The top hatch of our drone's pod needs something to seal against along its right edge, where the pod side is a thin sheet with a free edge. Design that rail; 60 a year.

Coordinates: x right of centre, y aft, z up. The pod's outside is a superellipse given by half width / bottom / top / exponent: y -705: 71/-216/-38/2.6; -600: 84/-235/-12/3; -450: 90/-243/6/3.4; -300: 92/-243/16/3.6; -110: 94/-236/20/3.8. Side and hatch are both 2 mm thick and meet at z = -65.

The hatch presses on foam tape 6 mm wide and 3 mm thick, which should be squeezed to 2 mm. Other flanges end at y = -695 and begin again at y = -129. Between y = -560 and -200 a hook on the hatch drops behind the rail: its tongue starts 6.3 mm in from the outer skin, and its body lies above z = -56.7. Rain and -15 to 45 °C.

The rail follows a surface that curves in two directions for 565 mm, so I sinter it in PA12, dyed black. No bending or forming tool is needed.

It has two bands. The lower one is 10 mm high and 3.85 mm thick, and is bonded inside the pod side with a 0.15 mm glue line. It gives the sheet's free edge the depth that it lacks.

The upper band stands 8 mm above the seam. Its outer face lies 3.7 mm in from the pod's skin, so a gap of 1.7 mm remains behind the 2 mm hatch, and 8 mm of height backs the full 6 mm tape. This band is 2.3 mm thick.

The foam pushes the hatch out by 0.3 mm, until the hook's tongue rests on the rail, and the tape is then 1.7 + 0.3 = 2 mm thick: squeezed by a third. A gap of 2 mm would leave it 2.3 mm thick, squeezed by only 23%.

Both bands end 6 mm in from the skin, 0.3 mm clear of the hook's tongue. The top at z = -57 also clears the hook's body by 0.3 mm. Each end stops 0.3 mm short of the next flange. Sintering scatters by about 0.3%, which is 1.7 mm over this length and more than both gaps together, so I have each rail measured, and a long one sanded to 565.4 mm, before it is bonded.

The part in FreeCAD (millimetres):

```python
"""Right hatch rail."""

import math
import FreeCAD as App
import Part
from FreeCAD import Vector

BOND = 0.15  # glue line
SEAM = 0.3  # gap between shells that come apart
POD_WALL = 2
FLANGE = 8
GASKET_SEAT = 2
POD_ROWS = [  # y, half width, bottom, top, fullness
    (-825, 13, -157, -131, 2), (-810, 27, -171, -112, 2), (-772, 49, -193, -76, 2.2), (-705, 71, -216, -38, 2.6),
    (-600, 84, -235, -12, 3), (-450, 90, -243, 6, 3.4), (-300, 92, -243, 16, 3.6), (-110, 94, -236, 20, 3.8),
    (50, 94, -228, 14, 3.8), (225, 94, -221, -8, 3.8), (310, 92, -213, -24, 3.8), (450, 80, -185, -28, 3.4), (530, 60, -158, -42, 2.6)]
NOSE_SEAM = -705
FRONT_SEAM = -121
REAR_SEAM = 310
HATCH_Z = -65


def sin(degrees):
    return math.sin(math.radians(degrees))


def cos(degrees):
    return math.cos(math.radians(degrees))


def block(x0, x1, y0, y1, z0, z1):
    return Part.makeBox(abs(x1 - x0), abs(y1 - y0), abs(z1 - z0), Vector(min(x0, x1), min(y0, y1), min(z0, z1)))


def row_at(rows, y):
    """Half width, bottom, top and fullness at y, on curves that pass through the rows and never overshoot them."""
    rates = [[(v - u) / (b[0] - a[0]) for u, v in zip(a[1:], b[1:])] for a, b in zip(rows, rows[1:])]
    slopes = [rates[0], *([2 * p * q / (p + q) if p * q > 0 else 0 for p, q in zip(a, b)] for a, b in zip(rates, rates[1:])), rates[-1]]
    k = min(max(sum(row[0] <= y for row in rows) - 1, 0), len(rows) - 2)
    h = rows[k + 1][0] - rows[k][0]
    t = (y - rows[k][0]) / h
    return [(1 + 2 * t) * (1 - t) ** 2 * a + t * (1 - t) ** 2 * h * p + t * t * (3 - 2 * t) * b + t * t * (t - 1) * h * q
            for a, b, p, q in zip(rows[k][1:], rows[k + 1][1:], slopes[k], slopes[k + 1])]


def inset_row(rows, y, inset):
    here, ahead = row_at(rows, y), row_at(rows, y + 0.1)
    return [v + way * inset * math.hypot(1, (w - v) / 0.1) for v, w, way in zip(here, ahead, (-1, 1, -1, 0))]


def oval(y, half, bottom, top, fullness):
    points = []
    for k in range(32):
        u, v = sin(k * 11.25), -cos(k * 11.25)
        r = (abs(u) ** fullness + abs(v) ** fullness) ** (-1 / fullness)
        points.append(Vector(half * r * u, y, (bottom + top) / 2 + (top - bottom) / 2 * r * v))
    curve = Part.BSplineCurve()
    curve.interpolate(Points=points, PeriodicFlag=True, Parameters=[float(k) for k in range(33)])
    return Part.Wire([curve.toShape()])


def body(rows, y0, y1, inset, step):
    """A smooth solid through the rows from y0 to y1, inset from their skin."""
    fine = [y0 + (y1 - y0) * k / 200 for k in range(201)]
    run = [0]
    for a, b in zip(fine, fine[1:]):
        run.append(run[-1] + math.hypot(b - a, row_at(rows, b)[0] - row_at(rows, a)[0]))
    count = max(3, round(run[-1] / step))
    stations = [fine[min(range(201), key=lambda i: abs(run[i] - run[-1] * k / count))] for k in range(count + 1)]
    return Part.makeLoft([oval(y, *inset_row(rows, y, inset)) for y in stations], True, False, False, 8)


def cabin(inset):
    """The pod between the nose cover and the rear shell, with a little to spare at each end."""
    return body(POD_ROWS, NOSE_SEAM - FLANGE, REAR_SEAM + FLANGE, inset, step=40)


def make_right_hatch_rail():
    """Stiffens the side's edge and carries the hatch's gasket"""
    ends = NOSE_SEAM + FLANGE + 2 + SEAM, FRONT_SEAM - FLANGE - SEAM  # a rail that sinters long is sanded to this length
    lower = cabin(POD_WALL + BOND).common(block(0, 150, *ends, HATCH_Z - 10, HATCH_Z))
    upper = cabin(POD_WALL + GASKET_SEAT - SEAM).common(block(0, 150, *ends, HATCH_Z, HATCH_Z + FLANGE))  # the foam pushes the hatch out by the hook's play
    rail = lower.fuse(upper).removeSplitter()
    return rail.cut(cabin(POD_WALL + GASKET_SEAT + 2))


result = make_right_hatch_rail()
Part.show(result)
```
